This is the magnetic core round the rotor of a four-pole, three-phase, 50 Hz motor of 0.25 kW, made 10,000 times a year. The rotor is 66.4 mm across and 60 mm long and needs an air gap of 0.3 mm. The winding has 24 coil sides, each of 170 enamelled wires with 0.45 mm of copper, drawn in from the bore. Outside, the core sits in an aluminium frame with a 110.00 mm bore and a shoulder at one end; a 3 mm radial hole passes through the frame 20 mm from that shoulder. The frame can reach about 90 °C, and the core must then still hold against 5 Nm.

A solid core would heat up in the alternating field, so this one is a stack of 0.5 mm sheets of M400-50A, stamped and interlocked: 120 of them for 60 mm. The bore is 67 mm, which gives the 0.3 mm gap.

The 24 slots are pear-shaped. They widen outward as the circle does, and leave teeth of an even 5.2 mm, so no part of a tooth saturates before the rest. A slot has about 63 mm² for 27 mm² of copper, which leaves room for enamel and liners. The wires enter by a 2.2 mm opening. Behind the slots 7.3 mm of yoke remains.

At 110.09 mm outside, the core is shrunk into the frame. The warm aluminium loses most of that grip, so a 2.5 mm deep hole, drilled through the frame's own, takes a pin. It stays well inside the yoke.

The model, in CadQuery:

```python
"""Stator core. Shrunk in up to the frame's shoulder, then drilled through the frame's hole and pinned against turning and sliding"""

import math

import cadquery as cq

SHRUNK = 0.09  # on the diameter of a seat that is fitted warm
STATOR_D = 110
STATOR_BORE = 67
CORE_LONG = 60
SLOTS = 24
SLOT = (37.5, 2.3, 44.5, 3.2)

PIN_AT, PIN_D, PIN_DEEP = 20, 3, 2.5  # the core's spring pin: from the shoulder, across, its hole in the core


def slot(size=SLOT):
    """Pear-shaped slot, which leaves teeth of even width."""
    near, small, far, large = size
    # the straight flank meets the large arc short of its widest point
    turn = 2 * math.atan2(large - small, far - near)
    x, y = far - large * math.sin(turn), large * math.cos(turn)
    return (
        cq.Workplane("XY")
        .moveTo(near, -small)
        .lineTo(x, -y)
        .threePointArc((far + large, 0), (x, y))
        .lineTo(near, small)
        .threePointArc((near - small, 0), (near, -small))
        .close()
        .extrude(CORE_LONG)
    )


def stator_stack(outside):
    return (
        cq.Workplane("XY")
        .circle(outside / 2)
        .circle(STATOR_BORE / 2)
        .extrude(CORE_LONG)
        .polarArray(0, 0, 360, SLOTS)
        .eachpoint(slot().val(), combine="cut")
        .polarArray(STATOR_BORE / 2, 0, 360, SLOTS)
        .rect(6, 2.2)  # the wire goes in here
        .cutThruAll()
    )


r = PIN_D / 2
pin_hole = (
    cq.Workplane("XY", origin=(0, STATOR_D / 2, PIN_AT))
    .polyline([(0, 1), (r, 1), (r, -PIN_DEEP), (0, -PIN_DEEP - 0.36 * r)])
    .close()
    .revolve(360, (0, 0, 0), (0, 1, 0))
)

result = stator_stack(STATOR_D + SHRUNK).cut(pin_hole)
```
